Behind this stretch of a carrier's side skin lie controls on one side of the vehicle and hydraulics on the other, and both must be reached from outside. Along the body from the carrier's middle, the skin runs from 770 mm, where it butts against the next skin, to 1832.5 mm at the wheel bay's wall; in height it runs from 100 mm at the floor plate to 580 mm under the top band. A sheet-metal control panel of 870 × 406 mm is screwed on outside, centred at 1295 mm and 372 mm high, by six M6 screws at 0 and ±400 mm along and ±191 mm up. The loaded frame stretches the skin's lower edge with about 12 MPa. It has to suit either side of the body, 24 pieces a year.

The skin is welded into the frame all round, so it is laser-cut from 12 mm S355. That thickness also gives the M6 screws 12 mm of thread, so no nuts are needed behind the panel.

The window is 820 × 356 mm with 30 mm corner radii. It is 25 mm smaller than the panel on every side, which lets the panel cover the edge and leaves 13 mm between the window and the upper and lower rows of screws.

Below the window a strip 94 mm high remains, and above it 30 mm beside the welded top band. At 12 MPa the frame's stretch hardly loads them. All features go right through, so the same plate turns round for the other side.

The part in FreeCAD (millimetres):

```python
"""Panel skirt."""

import FreeCAD as App
import Part
from FreeCAD import Vector

DECK_Z = 800
SKIRT_Z = 100
SKIN = 12
PLATE = 25
BAND_H = 220
BAND_Z = DECK_Z - BAND_H
MODULE_Y = 2270
BAY = 450
BAY_IN = MODULE_Y - BAY
FLOOR_TO = BAY_IN + PLATE / 2
DOOR_LAP = 25
PANEL, PANEL_Y, PANEL_Z, PANEL_SEAM_Y = (870, 406), -1295, 372, -770
PANEL_SCREWS = [(x * 400, z * 191) for x in (-1, 0, 1) for z in (-1, 1)]


def shifted(spots, by):
    return [(x + by[0], y + by[1]) for x, y in spots]


def holes(shape, z, spots, d, depth):
    return shape.cut([Part.makeCylinder(d / 2, depth, Vector(x, y, z - depth)) for x, y in spots])


def cut_window(shape, at, size, r):
    corner = Vector(at[0] - size[0] / 2, at[1] - size[1] / 2, 0)
    window = Part.makeBox(size[0], size[1], SKIN, corner)
    upright = [e for e in window.Edges if e.BoundBox.ZLength > SKIN / 2]
    return shape.cut(window.makeFillet(r, upright))


def span(x0, x1, y0, y1):
    return Part.makeBox(x1 - x0, y1 - y0, SKIN, Vector(x0, y0, 0))


PANEL_TAPS = shifted(PANEL_SCREWS, (PANEL_Y, PANEL_Z))

skirt = span(-FLOOR_TO, PANEL_SEAM_Y, SKIRT_Z, BAND_Z)
skirt = cut_window(skirt, (PANEL_Y, PANEL_Z), [size - 2 * DOOR_LAP for size in PANEL], 30)
skirt = holes(skirt, SKIN, PANEL_TAPS, 6, SKIN)

result = skirt
Part.show(result)
```
